A robot vacuum looks down for stairs with an infrared emitter and a receiver side by side. Design the piece that holds the pair and two small lenses in the underside and stops light leaking from one to the other.

Measure from the circuit board's face, outward to the floor. The emitter and receiver stand on the board 3.7 mm to each side of the middle, each no more than 5 mm across. The board is 16 mm long in that direction and is fixed to your piece. The chassis pocket is 8.1 × 16.1 mm. It starts 3 mm from the board, runs straight for 2.9 mm, then narrows by 1.5° a side to a ledge at 9.5 mm, whose opening is 6.4 × 14.4 mm. Each lens is 5.3 × 5.9 mm and up to 2.9 mm thick, flat toward the floor, and goes in from the board's side.

There is no load beyond handling. Floors may be sunlit. Three per robot, 180,000 a year.

Stray light is the real load here, so the material is ABS coloured with carbon black, which stops infrared where many black dyes let it through, and a 1.2 mm divider runs the full 9.5 mm from the board to the outer face. It leaves two cells of 5.6 × 6.2 mm, one for each component. At the floor end a lip 0.8 mm thick narrows each opening by 0.6 mm a side; the lens drops in from the board's side and lies on it.

Outside, the body is 8 × 16 mm. It stays straight for 2.9 mm where the pocket is straight, which leaves an even 0.05 mm for glue, and then tapers by 3° so that it can't wedge before it is home. A collar 0.5 mm wider all round, 3 mm high, meets the pocket's rim just as the outer face meets the ledge at 9.5 mm. Moulding scatter decides which of the two seats first, and the depth is the same within that scatter.

All hollows open to one end or the other, so the mould needs no slides, which suits 180,000 small pieces a year.

The model, in CadQuery:

```python
"""Cliff holder. Opaque; its divider runs from the board to the outer face, between the emitter's cell and the receiver's."""

import cadquery as cq

DRAFT = 0.6
GRIP = 2.9
SEAM_Z = 50
LENS, LENS_Z = (8, 16, 9.5), 47
LENS_WALL = 1.2
LENS_LIP = 0.8


def cliff_cell(inset=0):
    """The left one of the holder's two cells."""
    w, l, _ = LENS
    return (
        cq.Sketch()
        .rect(w - 2 * (LENS_WALL + inset), l / 2 - 1.5 * LENS_WALL - 2 * inset)
        .vertices()
        .fillet(0.5)
    )


(w, l, h), collar = LENS, SEAM_Z - LENS_Z
cell_y = (l - LENS_WALL) / 4

body = (
    cq.Workplane("XY")
    .rect(w + 1, l + 1)
    .extrude(collar, taper=1)
    .faces(">Z")
    .workplane(origin=(0, 0, 0))
    .rect(w, l)
    .extrude(GRIP)
    .faces(">Z")
    .workplane(origin=(0, 0, 0))
    .rect(w, l)
    .extrude(h - collar - GRIP, taper=3)
)

cell = (
    cq.Workplane("XY", origin=(0, cell_y, 0))
    .placeSketch(cliff_cell())
    .extrude(h - LENS_LIP, taper=DRAFT)
)
window = (
    cq.Workplane("XY", origin=(0, cell_y, h - LENS_LIP))
    .placeSketch(cliff_cell(0.6))
    .extrude(LENS_LIP)
)

result = (
    body.cut(cell)
    .cut(cell.mirror("XZ"))
    .cut(window)
    .cut(window.mirror("XZ"))
)
```
